On each side of a platform's frame, two diagonals lean toward each other and carry the payload's plate. This part holds them apart halfway up.
- The diagonals are 100 mm square steel boxes that rise at 32° in one upright plane. Their lower faces start 1,720 mm apart at the frame's top, and close in from there.
- The part's middle line lies in the diagonals' plane, 259 mm above the frame's top.
- Each diagonal carries up to 13 kN along its length and must not bow or rack.
- The diagonals breathe into this part through small holes, since the frame is stress relieved at 600 °C. No closed space may remain.
- Painted with the frame, in an indoor hall.
- 108 a year.

I use the diagonals' own 100 mm square width here, so that the walls line up at the joint and the force passes from wall to wall. It is S355 box, 8 mm thick, sawn and welded.

Both ends are cut at 32° to lie flat under the diagonals. At the middle line the gap is 2 × (860 − 259 / tan 32°) = 891 mm. The underside comes out at 1,051 mm and the top at 731. The long slanted ends also give more weld than a square cut would.

Once both ends are welded, the rail is a closed space, and the diagonals breathe into it. One 4 mm hole in the middle of its inner wall lets the air out during welding and stress relief.

The model, in FreeCAD:

```python
"""Side rail. It lies along x with its middle at the origin, z up and y toward the frame's inside. FRAME_Z and RAIL_Z count from the hall's floor."""

import math

import FreeCAD as App
import Part
from FreeCAD import Vector

BOX, BOX_WALL, BOX_CORNER = 100, 8, 12
VENT_D = 4  # every hollow of the frame is vented for welding and stress relief
FRAME_Z = 1723
FRAME_TOP = FRAME_Z + BOX
DIAGONAL_HEEL, DIAGONAL_SLOPE = 860, 32
RAIL_Z = 2082


def rounded_bar(side, corner, length):
    bar = Part.makeBox(length, side, side, Vector(-length / 2, -side / 2, -side / 2))
    return bar.makeFillet(corner, [e for e in bar.Edges if e.BoundBox.XLength > length / 2])


def hollow_square(side, wall, corner, length):
    return rounded_bar(side, corner, length).cut(rounded_bar(side - 2 * wall, corner - wall, length))


def reach(z):
    """Half the rail's length at a height z from its middle, where the underside of the diagonal cuts it."""
    return DIAGONAL_HEEL - (RAIL_Z + z - FRAME_TOP) / math.tan(math.radians(DIAGONAL_SLOPE))


# The space between the two sloping saw cuts, with room to spare around the section
low, high = -BOX, BOX
outline = Part.makePolygon([
    Vector(-reach(low), -BOX, low),
    Vector(reach(low), -BOX, low),
    Vector(reach(high), -BOX, high),
    Vector(-reach(high), -BOX, high),
    Vector(-reach(low), -BOX, low),
])
between_cuts = Part.Face(outline).extrude(Vector(0, 2 * BOX, 0))

tube = hollow_square(BOX, BOX_WALL, BOX_CORNER, 3000).common(between_cuts)

# halfway along, in the wall that faces the frame's inside
inner_vent = Part.makeCylinder(VENT_D / 2, BOX, Vector(0, 0, 0), Vector(0, 1, 0))

result = tube.cut(inner_vent)
Part.show(result)
```
